Two places in a plywood drawing machine need a 2 mm steel rod held square to a 2 mm plywood sheet. One piece should serve both; that makes 40,000 a year.

**Under the platter:** the rod is the spindle and ends at the plywood. The piece fills the 7 mm between the plywood and a fixed ABS bearing, and runs on that bearing's end face, a ring about 6 mm across, at 18 rpm without grease.

**Under the deck:** the rod is a guide post that passes up through the plywood. It reaches 7 mm below the sheet. A sideways load of 5 N acts on it 49 mm above the sheet's lower face.

**In both:** the rod is knurled over the 7 mm and pressed in by hand on a bench. Two 2 x 4 mm tapping screws, 11 mm apart across the rod, enter the plywood and should use its whole thickness without coming through.

Acetal suits both jobs: it slides on ABS without grease, and it grips a pressed rod without cracking easily. At this number it is moulded.

The shape is a disc with a boss. The disc is 2 mm thick, so a 4 mm screw has exactly 2 mm left for the plywood. It is 22 mm across, which gives the screws a good lever when the post is pushed. The boss, 5.5 mm across, brings the total to 7 mm and fits within the bearing's ring.

The bore is 1.97 mm through the full height, with 0.3 mm lead-ins at both ends. The 5 N load presses its ends at about 20 MPa, a third of what acetal bears. A 0.9 mm fillet strengthens the boss's root.

Four 2.2 mm holes lie on the 11 mm circle, of which two are used. The rim has 42 teeth of module 0.5, which mesh with nothing here.

The model, in CadQuery:

```python
"""White gear, drawn upside down: the face against the plywood is at z = 0 and the boss points up. In both places the boss points down."""

import math
import cadquery as cq

PLY = 2
GRIP_BORE = 1.97
CLEAR = 2.2
SHORT_SCREW_L = 4
LEAD_IN = 0.3
DRAFT = 1
ROOT_R = 0.45
MODULE, PRESSURE_ANGLE, BACKLASH = 0.5, 20, 0.06
HUB_TEETH, HUB_BOSS_D, HUB_H, HUB_PCD = 42, 5.5, 7, 11
HUB_T = SHORT_SCREW_L - PLY  # its screws bite in the plywood's whole thickness


def polar(radius, degrees):
    return radius * math.cos(math.radians(degrees)), radius * math.sin(math.radians(degrees))


def gear_outline(teeth, shift=0, phase=0):
    """Involute teeth of the common module; one tooth points along phase."""
    alpha = math.radians(PRESSURE_ANGLE)
    pitch_r = MODULE * teeth / 2
    base_r, root_r = pitch_r * math.cos(alpha), pitch_r - MODULE * (1.25 - shift)
    tip_r = pitch_r + MODULE * (1 + 0.7 * shift if shift > 0 else 1 + shift)

    def half(r):
        a = math.acos(min(base_r / r, 1))
        return math.degrees((math.pi / 2 + 2 * shift * math.tan(alpha)) / teeth - BACKLASH / 2 / pitch_r + math.tan(alpha) - alpha - math.tan(a) + a)

    start_r = max(base_r, root_r)
    flank = [start_r, (start_r + tip_r) / 2, tip_r]
    outline = cq.Workplane("XY").moveTo(*polar(root_r, phase - half(start_r)))
    for k in range(teeth):
        at = phase + 360 * k / teeth
        rise = [polar(r, at - half(r)) for r in flank]
        fall = [polar(r, at + half(r)) for r in reversed(flank)]
        if start_r > root_r:
            outline = outline.lineTo(*rise[0])
        outline = outline.threePointArc(*rise[1:]).lineTo(*fall[0]).threePointArc(*fall[1:])
        if start_r > root_r:
            outline = outline.lineTo(*polar(root_r, at + half(start_r)))
        if k < teeth - 1:
            outline = outline.lineTo(*polar(root_r, at + 360 / teeth - half(start_r)))
    return cq.Face.makeFromWires(outline.close().val())


teeth = gear_outline(HUB_TEETH)
roots = [v for v in teeth.Vertices() if v.Center().Length < MODULE * HUB_TEETH / 2]
wheel = teeth.fillet2D(0.38 * MODULE, roots)

boss = (
    cq.Workplane("XY", origin=(0, 0, HUB_T))
    .circle(HUB_BOSS_D / 2)
    .extrude(HUB_H - HUB_T, taper=DRAFT)
)
boss_foot = cq.selectors.BoxSelector(
    (-HUB_BOSS_D, -HUB_BOSS_D, HUB_T - 0.1),
    (HUB_BOSS_D, HUB_BOSS_D, HUB_T + 0.1),
    boundingbox=True,
)

gear = (
    cq.Workplane("XY")
    .add(wheel)
    .extrude(HUB_T)
    .union(boss)
    .edges(boss_foot)
    .fillet(2 * ROOT_R)
    .copyWorkplane(cq.Workplane("XY", origin=(0, 0, HUB_H)))
    .hole(GRIP_BORE)
    .polarArray(HUB_PCD / 2, 0, 360, 4)
    .hole(CLEAR)
    .edges("%CIRCLE")
    .filter(lambda e: abs(2 * e.radius() - GRIP_BORE) < 1e-3)
    .chamfer(LEAD_IN)
)

result = gear
```
